A pool robot steers by turning a hood over its pump, and a small gearmotor turns that hood through the gear I need from you.

The upright motor shaft is 6 mm with one flat 2.5 mm from its axis. Take the shoulder where the flat starts as zero: the shaft ends at +14.5 mm, with an M3 thread in its end. The hood carries 64 external teeth, module 1.5, 20 degrees, no profile shift, from +10.5 to +16.5 mm. Its axis is 60 mm away.

The gear sees 0.2 N m, 0.5 N m against the end stops, at 40 rpm, one turn each way from the middle. It works under water without grease. The hood may sit slightly high or low. Yearly need: 40,000.

Centres of 60 mm at module 1.5 make 80 teeth together, so this gear has 16. The worst tooth force is 0.5 / 0.012 = 42 N, light work for moulded acetal, which also needs no grease in water.

The teeth are 7 mm long against the hood's 6 mm and overlap it by 0.5 mm at each end, so a small error in height costs no contact. Each tooth is thinned by 0.25 mm for backlash.

An 11.4 mm hub runs down to the shaft's shoulder and surrounds the flat for its full 14.5 mm. The bore widens downward by 0.55 degrees a side to leave the mould, so the flat has 0.04 mm of play at the shaft's end and 0.18 mm at the shoulder, and its upper end bears first. At the stops it presses with 0.5 / 0.00083 = 600 N on half its 3.3 mm width. At acetal's yield of about 65 MPa that takes 600 / (65 x 1.66) = 5.6 mm of length, which the flat gains by bedding in some 0.05 mm. A 2.5 mm roof over the shaft's end takes the M3 screw.

A solid gear would be thick between hub and teeth and would sink there. A ring-shaped recess 4.5 mm deep leaves a 2.5 mm web, a hub wall of about 2.5 mm and 1.9 mm under the tooth roots.

The part in FreeCAD (millimetres):

```python
"""Diverter pinion; the diverter is the hood over the pump.

The pinion's axis is z, which counts up from the ground under the robot. The shaft's shoulder, zero in the brief, lies at z = 147.5.
"""

import FreeCAD as App
import Part
from FreeCAD import Vector
from math import acos, cos, degrees, pi, radians, sin, tan

DRAFT = 0.7
SECTOR_MODULE = 1.5
SECTOR_PINION = 16
DIVERTER_Z = 158
GEAR_FACE = 6
STEER_SHOULDER = 147.5
STEER_END = 162


def oblong(x0, x1, y0, y1, z):
    return Part.makePolygon([Vector(x0, y0, z), Vector(x1, y0, z), Vector(x1, y1, z), Vector(x0, y1, z), Vector(x0, y0, z)])


def peg(d, z0, z1, draft=DRAFT):
    """A round boss or core pin, d across at z0."""
    height = abs(z1 - z0)
    way = 1 if z1 > z0 else -1
    return Part.makeCone(d / 2, d / 2 - height * tan(radians(draft)), height, Vector(0, 0, z0), Vector(0, 0, way))


def polar(r, angle, z=0):
    return Vector(r * cos(radians(angle)), r * sin(radians(angle)), z)


def gear_outline(module, teeth, z, thin, tip):
    """Involute teeth of 20 degrees, one of them on +x; thin is taken off each tooth's thickness."""
    pitch = module * teeth / 2
    base, root = pitch * cos(radians(20)), pitch - module * 1.25

    def involute(r):
        angle = acos(min(base / r, 1))
        return tan(angle) - angle

    def half(r):
        return degrees((module * pi / 2 - thin) / (2 * pitch) + involute(pitch) - involute(r))

    edges = []
    step = 360 / teeth
    for k in range(teeth):
        a = step * k
        rise, fall = [[polar(r, a + s * half(r), z) for r in (base, 0.55 * base + 0.45 * tip, tip)] for s in (-1, 1)]
        feet = [polar(root, b, z) for b in (a - half(base), a + half(base), a + step - half(base))]
        edges += [
            Part.LineSegment(feet[0], rise[0]).toShape(),
            Part.Arc(*rise).toShape(),
            Part.LineSegment(rise[2], fall[2]).toShape(),
            Part.Arc(*fall[::-1]).toShape(),
            Part.LineSegment(fall[0], feet[1]).toShape(),
            Part.LineSegment(feet[1], feet[2]).toShape(),
        ]
    return Part.Wire(edges)


def d_shaft(d, flat, z0, z1, draft):
    """A round with a flat on +x."""
    inset = (z1 - z0) * tan(radians(draft))
    block = Part.makeLoft([oblong(-d, flat, -d, d, z0), oblong(-d + inset, flat - inset, -d + inset, d - inset, z1)], True, True)
    return peg(d, z0, z1, draft).common(block)


top = DIVERTER_Z + GEAR_FACE + 0.5
teeth = gear_outline(SECTOR_MODULE, SECTOR_PINION, DIVERTER_Z - 0.5, thin=0.25, tip=SECTOR_MODULE * (SECTOR_PINION / 2 + 0.95))
pinion = Part.Face(teeth).extrude(Vector(0, 0, GEAR_FACE + 1))
pinion = pinion.cut(peg(16.4, top, DIVERTER_Z + 2))
pinion = pinion.fuse([peg(11.4, DIVERTER_Z, top), peg(11.4, DIVERTER_Z, STEER_SHOULDER)]).removeSplitter()
pinion = pinion.cut(d_shaft(6.34, 2.68, STEER_SHOULDER, STEER_END, 0.55))
pinion = pinion.cut(Part.makeCylinder(3.3 / 2, top + 1 - (STEER_END - 1), Vector(0, 0, STEER_END - 1)))

result = pinion
Part.show(result)
```
